Design the foot that joins a slotted wall to the base plate of a circuit-board rack. Turned over, the same part joins the wall to the top plate, 550 mm away. Measure z from the plate's inner face, y outward from the slot floor, x from the upright's middle.

- Plate: one M6 screw enters from outside at x 0, y 8.
- Upright: an aluminium box starting at z 20.5, its inside spanning x ±18.5 and y 6.5 to 17.5. Two 3.5 mm tapping screws enter through its outer wall at x 0, z 32.5 and 42.5.
- Plastic panels: a 500 mm stack stands at z 23.4, its edge solid from y -3.5 to 2.5. It needs 3 mm above it to grow.
- Moving runners pass at x ±21, up to z 19.
- Loads: 208 N down from the panels; 50 N outward at the tapping screws, from a mid-wall shove.
- It must conduct static from upright to plate.
- Yearly need: 24,000.

Three things meet here: the upright, the panels and the plate's screw. A single U of 1.9 mm steel strip, 34 mm wide, reaches all of them. It is bent in a progressive die, which 24,000 a year justify, and zinc plated, so it still conducts.

The long leg goes 28.5 mm up inside the upright and lies against its outer wall, where the tapping screws arrive. An outward pull of 50 N gives at most 6 x 50 x 37.5 / (34 x 1.9²) = 92 MPa at its foot, which DC01 bears. Drawn collars lengthen the screws' hold from 1.9 to 2.9 mm, about two turns of thread.

The short leg ends at 23.4 mm, under the solid edge of the panels. Used at the top as well, it leaves 550 - 500 - 2 x 23.4 = 3.2 mm for growth.

An M6 thread cut in the sheet would have under two turns, so the floor has an 8.7 mm hole for a clinch nut. Its edge is only 2 mm from the bends, so it is drilled after bending.

The part in build123d (millimetres):

```python
"""Bracket. The long leg lies inside the upright; the short one carries the panels."""

from build123d import *

SEAT_Y = 5
PANEL_Z = 23.4
UPRIGHT_D = 14
ALU_T = 1.5
UPRIGHT_Z = 20.5
CROSSBAR_H = 34
SCREW_COLUMN = 10
PILOT = 2.8
PROFILE_PLAY = 0.3
BRACKET_W, BRACKET_T, BRACKET_R, BRACKET_H, BRACKET_Y = 34, 1.9, 1.2, 49, -1.5
BRACKET_SCREW_Y, NUT_SHANK, COLLAR_H = 8, 8.7, 1
FACE_Y = SEAT_Y + UPRIGHT_D
CROSSBAR_Z = UPRIGHT_Z + CROSSBAR_H / 2
COLUMN = [(0, -SCREW_COLUMN / 2), (0, SCREW_COLUMN / 2)]
PLUG_Y = (SEAT_Y + ALU_T + PROFILE_PLAY, FACE_Y - ALU_T)


def span(x0, x1, y0, y1, mode=Mode.ADD):
    """A rectangle between its edges, in the sketch that is open."""
    with Locations(((x0 + x1) / 2, (y0 + y1) / 2)):
        Rectangle(abs(x1 - x0), abs(y1 - y0), mode=mode)


back = PLUG_Y[1]
with BuildPart() as bracket:
    with BuildSketch(Plane.YZ) as section:
        span(BRACKET_Y, back, 0, PANEL_Z)
        span(back - BRACKET_T, back, 0, BRACKET_H)
        span(BRACKET_Y + BRACKET_T, back - BRACKET_T, BRACKET_T, BRACKET_H, Mode.SUBTRACT)
        fillet(section.vertices().group_by(Axis.Y)[1], BRACKET_R)
        fillet(section.vertices().group_by(Axis.Y)[0], BRACKET_R + BRACKET_T)
    extrude(amount=BRACKET_W / 2, both=True)
    with Locations((0, BRACKET_SCREW_Y)):
        Hole(NUT_SHANK / 2)
    with Locations(Plane.XZ.offset(BRACKET_T + COLLAR_H / 2 - back)), Locations((0, CROSSBAR_Z)), Locations(COLUMN):
        Cylinder((PILOT + BRACKET_T) / 2, COLLAR_H)  # drawn collars for the tapping screws
        Hole(PILOT / 2)

result = bracket.part
```
